Thumb and finger set one digit of a padlock's code with this ring, 600,000 of which are needed a year; it turns in an open housing slot from 0.25 mm below to 3.45 mm above its lower face, within a 14.4 mm round room. Through it runs an 8.4 mm sleeve that it must drive in any of ten positions, by keys at 0, 144 and 216 degrees that reach radius 5, are 1.2, 1.0 and 1.0 mm wide with points 0.3 mm wide, and top out 2.45 mm above the lower face; to change the code they sink 1.8 mm, and the ring must then turn free. A spring finger, 2.8 mm wide with a nose of 1 mm radius, presses on the rim with about 2 N and should click at each 36 degrees, in rain and with wet hands.

Ten recesses, ten grooves and ten marks on one small ring call for die casting. It is zinc, barrel plated in chrome for wet hands, and every feature runs along the draw so that the die needs no slides.

The ring is 13.5 mm across and 3.2 mm high. The bore's ten recesses are 1.6 mm wide and closed above by a 0.65 mm roof, by which the ring hangs on the keys. The lowest 1.1 mm is relieved to 10.7 mm across. Sunk keys top out at 0.65 mm, so they turn there with 0.45 mm to spare, or at least 0.2 mm if the ring drops in its slot. The recess mouths flare to 2.3 mm, which lets a key's point enter up to 1 mm off centre.

The rim's grooves are 1.25 mm wide and 0.3 mm deep with 40 degree flanks. The nose rests on both lips and misses the floor. Between the grooves, a full-height mark shows 0 and short ones the other digits.

CAD program (CadQuery, mm):

```python
"""Dial. The face of the digit 0 looks toward -x."""

from math import cos, radians, sin, sqrt, tan
import cadquery as cq

DRAFT = 1
CLOSE_PLAY = 0.2  # across the bore
DIGITS = 10
DIAL_D = 13.5
DIAL_H = 3.2
STEP = 360 / DIGITS
GROOVE_W, GROOVE_DEPTH, GROOVE_FLANK = 1.25, 0.3, 40
GROOVE_LIP = sqrt(DIAL_D**2 - GROOVE_W**2) / 2
TICK_W, TICK_DEPTH, TICK_H = 0.4, 0.25, 1.6
RELIEF_D, RELIEF_H, ROOF_T, KEY_PLAY, MOUTH = 10.7, 1.1, 0.65, 0.2, 0.35
RIM_DRAFT = 1
CORE_DRAFT = 1.5
SLEEVE_D = 8.4
KEY_R = 5
KEY_W = 1.2


def lean(run, draft=DRAFT):
    """How far a drafted face leans over run."""
    return abs(run) * tan(radians(draft))


def key(*rows):
    """A radial key, tooth or keyway along +x, with a round outer end. Each row is a height, and the width and reach there."""
    back = (
        cq.Workplane("XZ")
        .polyline([(0, rows[0][0]), *[(reach, z) for z, _, reach in rows], (0, rows[-1][0])])
        .close()
        .revolve(360, (0, 0, 0), (0, 1, 0))
    )
    sides = (
        cq.Workplane("YZ")
        .polyline([(width / 2, z) for z, width, _ in rows] + [(-width / 2, z) for z, width, _ in rows[::-1]])
        .close()
        .extrude(DIAL_D)
    )
    return back.intersect(sides)


def drafted(z, width, reach, run, draft):
    """The row of a key that lies run further on than the given one, and is narrower by the draft."""
    return z + run, width - 2 * lean(run, draft), reach - lean(run, draft)


def frustum(d, z, run, draft):
    """A round core or barrel that is d across at z, and narrower by the draft after run."""
    return cq.Workplane("XY", origin=(0, 0, z)).circle(d / 2).extrude(run, taper=draft)


def turned(x, y, angle):
    """The point (x, y), turned about the dial's axis."""
    a = radians(angle)
    return x * cos(a) - y * sin(a), x * sin(a) + y * cos(a)


floor_w = GROOVE_W - 2 * (GROOVE_LIP - DIAL_D / 2 + GROOVE_DEPTH) / tan(radians(GROOVE_FLANK))
floor_r = DIAL_D / 2 - GROOVE_DEPTH
rim = cq.Workplane("XY").moveTo(*turned(GROOVE_LIP, GROOVE_W / 2, -STEP / 2))
for i in range(DIGITS):
    groove = (i + 0.5) * STEP
    rim = (
        rim.threePointArc(turned(DIAL_D / 2, 0, i * STEP), turned(GROOVE_LIP, -GROOVE_W / 2, groove))
        .lineTo(*turned(floor_r, -floor_w / 2, groove))
        .lineTo(*turned(floor_r, floor_w / 2, groove))
        .lineTo(*turned(GROOVE_LIP, GROOVE_W / 2, groove))
    )
part = rim.close().extrude(DIAL_H, taper=RIM_DRAFT)

# Bore, relief, and ten recesses with flared mouths; by their roofs the dial hangs on the sleeve's keys
part = part.cut(frustum(SLEEVE_D + CLOSE_PLAY, DIAL_H, -DIAL_H, -CORE_DRAFT))
part = part.cut(frustum(RELIEF_D, 0, RELIEF_H, 2 * CORE_DRAFT))
z, width, reach = throat = RELIEF_H + MOUTH, KEY_W + 2 * KEY_PLAY, KEY_R + KEY_PLAY
recess = key(
    (RELIEF_H, width + 2 * MOUTH, reach + lean(MOUTH, CORE_DRAFT)),
    throat,
    drafted(*throat, DIAL_H - ROOF_T - z, CORE_DRAFT),
)
for i in range(DIGITS):
    part = part.cut(recess.rotate((0, 0, 0), (0, 0, 1), i * STEP))

for count, length in ((DIGITS, TICK_H), (1, DIAL_H)):
    ticks = (
        cq.Workplane("XY", origin=(0, 0, DIAL_H))
        .polarArray(DIAL_D / 2 - TICK_DEPTH + 0.5, 180, 360, count)
        .rect(1, TICK_W)
        .extrude(-length, taper=RIM_DRAFT)
    )
    part = part.cut(ticks)

result = part
```
